Small contact, large number: 80,000 a year, four to a motor. It joins a coil end of 0.10 mm copper wire to a circuit board and carries 0.28 A.

Measure outwards from the face of the plastic block that holds it. The block is moulded round the contact. It is 1.3 thick, with the contact's axis 0.6 from one side, and offers 2.7 of depth; the next contact in it is 3 away. The coil end is wrapped and soldered close to the block. The board lies from 0.7 to 1.5, with a 0.7 hole, and is soldered on its outer side. The contact must neither turn nor pull out while the wire is wrapped or the board is fitted.

A piece of 0.5 mm brass wire is enough: 0.28 A over 0.196 mm² is 1.4 A/mm². It solders well once tinned, and it enters the 0.7 mm hole with 0.1 all round.

A plain round wire could turn or slide in the plastic. I therefore swage the inner 0.5 mm flat, to 0.2 x 1.0 mm. This keeps the wire's cross-section, so no metal has to be removed, and a run-out of 0.6 blends it into the round. The flat lies parallel to the block's broad faces, where there is width for it.

Overall length is 3.7 mm: 1.8 in the block and 1.9 outside. The tip stands 0.4 beyond the board for the solder. A 0.1 mm chamfer helps it find the hole. Cutting and swaging wire wastes almost nothing, which matters at 80,000 a year.

The part in build123d (millimetres):

```python
"""Terminal pin. z points outwards from its inner end; the block's face is at z = 1.8."""

from build123d import *

PIN_D = 0.5
PIN_L = 3.7
PIN_CHAMFER = 0.1
PIN_FLAT_L = 0.5  # a swaged end anchors the pin in the block
PIN_FLAT_T = 0.4 * PIN_D
PIN_FLAT_W = 2 * PIN_D
PIN_RUN_OUT = 1.2 * PIN_D

with BuildPart() as pin:
    with BuildSketch(Plane.XY.offset(PIN_FLAT_L)) as flat:
        Rectangle(PIN_FLAT_T, PIN_FLAT_W)
    with BuildSketch(Plane.XY.offset(PIN_FLAT_L + PIN_RUN_OUT)) as wire:
        Circle(PIN_D / 2)
    loft()
    extrude(flat.sketch, amount=-PIN_FLAT_L)
    extrude(wire.sketch, amount=PIN_L - PIN_FLAT_L - PIN_RUN_OUT)
    chamfer(pin.edges().sort_by(Axis.Z)[-1], PIN_CHAMFER)

result = pin.part
```
